Design the piece that joins a ceramic-hard plunger to its crosshead in a water pump. The datum is the outer face of a 1 mm washer on the crosshead's stem; forward is positive.

The plunger is a plain carbide rod, 14 mm across and 125 mm long, whose tip must stand at +139 mm. The stem has a 12 mm bore, 8 mm deep, then an M10 thread to a depth of 27 mm. The washer's hole is 12.2 mm.

At the front end of the stroke, the crankcase's face lies at +21 mm, and only what stands beyond it can be reached with an open spanner. There the holder also enters a 27 mm pocket whose floor is at +33 mm.

The thrust is 16.9 kN; on the return, take 1 kN of pull for seal drag and inertia. It cycles 20 times a second in dripping water. The plunger must run true to the stem. Quantity: 900 a year.

Dripping water and repeated thrust call for 420 stainless, bought tempered to yield at 600 MPa or more, and turned.

The plunger's length puts the socket's floor at 14 mm. The socket is 17 mm deep and 0.025 mm tight. That presses with an estimated 128 MPa, and over about 16 mm of length, with a friction of 0.12, grips with some 10 kN against the 1 kN of pull.

Threads don't centre well, so a ground pilot of 11.985 mm does it in the stem's bore, ahead of the M10 stud. The thrust crosses a 26 mm collar: 16.9 kN on 414 mm² is 41 MPa.

The holder ends at 31 mm, 2 mm short of the pocket's floor. Its last 14 mm are a hexagon of 22 mm across flats, of which 10 mm stand clear of the crankcase for the spanner. The wall round the socket is still 4 mm there.

The model, in CadQuery:

```python
"""Plunger holder."""

import math

import cadquery as cq

BORE = 14
M10 = (10, 1.5, 8.5)
HOLDER_L = 31
HOLDER_SOCKET = 17
HOLDER_HEX = 22
HOLDER_FLATS = 14
PLUNGER_FIT = 0.025
PILOT = 12
PILOT_L = 8
HOLDER_STUD = 24

HOLDER_PILOT = PILOT - 0.015  # g6
HOLDER_RELIEF = (7.7, -PILOT_L - 3.15)
HOLDER_OUT = [
    (0, -HOLDER_STUD),
    (8, -HOLDER_STUD),
    (M10[0], 1 - HOLDER_STUD),
    (M10[0], HOLDER_RELIEF[1]),
    HOLDER_RELIEF,
    (HOLDER_RELIEF[0], -PILOT_L),
    (HOLDER_PILOT - 1, -PILOT_L),
    (HOLDER_PILOT, 0.5 - PILOT_L),
    (HOLDER_PILOT, 0),
    (HOLDER_HEX + 4, 0),
    (HOLDER_HEX + 4, HOLDER_L - 1),
    (HOLDER_HEX + 2, HOLDER_L),
    (0, HOLDER_L),
]

# at the end of the stroke its hexagon stands 10 out of the crankcase, for an open spanner
flats = (
    cq.Workplane("XY", origin=(0, 0, HOLDER_L - HOLDER_FLATS))
    .circle(HOLDER_HEX)
    .polygon(6, HOLDER_HEX / math.cos(math.pi / 6))
    .extrude(HOLDER_L)
)

holder = (
    cq.Workplane("XZ")
    .polyline([(d / 2, z) for d, z in HOLDER_OUT])
    .close()
    .revolve(360, (0, 0), (0, 1))
    .cut(flats)
    .faces(">Z")
    .workplane(origin=(0, 0, HOLDER_L))
    .hole(BORE - PLUNGER_FIT, HOLDER_SOCKET)
)

result = holder
```
